We need insulation between the copper and the iron in the slots of a motor's stator, 144,000 pieces a year.

Measured from the shaft axis, a slot is 6.1 mm wide at radius 45.5 and widens to 7.7 at 51.4. A round bottom of 3.9 radius then ends at 55.8. The iron is 104 long with sharp edges at both ends. Wires enter through the mouth on the inner side, which must stay open until the coil is in. A closing strip then slides in between your part and the coil.

The winding sees up to 700 V against the iron and may reach 130 °C. The wires bend away 4 mm or more beyond each end of the iron. Every tenth of a millimetre you use is lost to copper. Varnish later bonds everything together.

Thin, tough and shaped like the slot: that points to polyester film, cut on a steel-rule die and bent hot over a form. A moulded liner would need thicker walls and take copper space.

The film is 0.25 mm thick. At 700 V it sees 2.8 kV/mm, while polyester film stands tens of kilovolts per millimetre. It follows both sides and the round bottom with 0.02 of play, so there are no corners where it would bridge and waste room.

It is 110 long, 3 mm more than the iron at each end. This keeps the wires off the sharp edges and puts 3 mm of surface between copper and iron, yet ends before the wires bend.

The open edges stop at radius 45.6, behind the mouth, so the wires can drop in freely.

CAD program (FreeCAD, mm):

```python
"""Slot liner."""

import FreeCAD as App
import Part
from FreeCAD import Vector
import math

stack = 104
slots = 24
tooth_w = 5.8
slot_from = 45.5
slot_to = 55.8
slot_pitch = 360 / slots
liner_t, liner_play, cuff = 0.25, 0.02, 3


def slope(degrees):
    return math.tan(math.radians(degrees))


def polar(r, degrees):
    return (r * math.cos(math.radians(degrees)), r * math.sin(math.radians(degrees)))


def slot_half(r, inset=0.0):
    """Half the slot's width at r from the axis, less a lining."""
    return r * slope(slot_pitch / 2) - (tooth_w / 2 + inset) / math.cos(math.radians(slot_pitch / 2))


slot_centre = (slot_to + tooth_w / 2) / (1 + math.sin(math.radians(slot_pitch / 2)))  # of its round bottom
slot_r = slot_to - slot_centre


def slot_face(start, inset=0.0):
    """A round-bottomed slot between parallel teeth, moved in by inset; start lists the points of one side at its open end."""
    x, y = polar(slot_r - inset, 90 + slot_pitch / 2)
    side = [Vector(px, py, 0) for px, py in [*start, (slot_centre + x, y)]]
    other = [Vector(p.x, -p.y, 0) for p in side]
    lines = Part.makePolygon([*reversed(side), *other])
    bottom = Part.Arc(other[-1], Vector(slot_to - inset, 0, 0), side[-1]).toShape()
    return Part.Face(Part.Wire([*lines.Edges, bottom]))


def lining(start, inset):
    return slot_face([(start, slot_half(start, inset))], inset)


liner_from = slot_from + 0.1

length = Vector(0, 0, stack + 2 * cuff)
outside = lining(liner_from, liner_play).extrude(length)
inside = lining(liner_from, liner_play + liner_t).extrude(length)
liner = outside.cut(inside)

result = liner
Part.show(result)
```
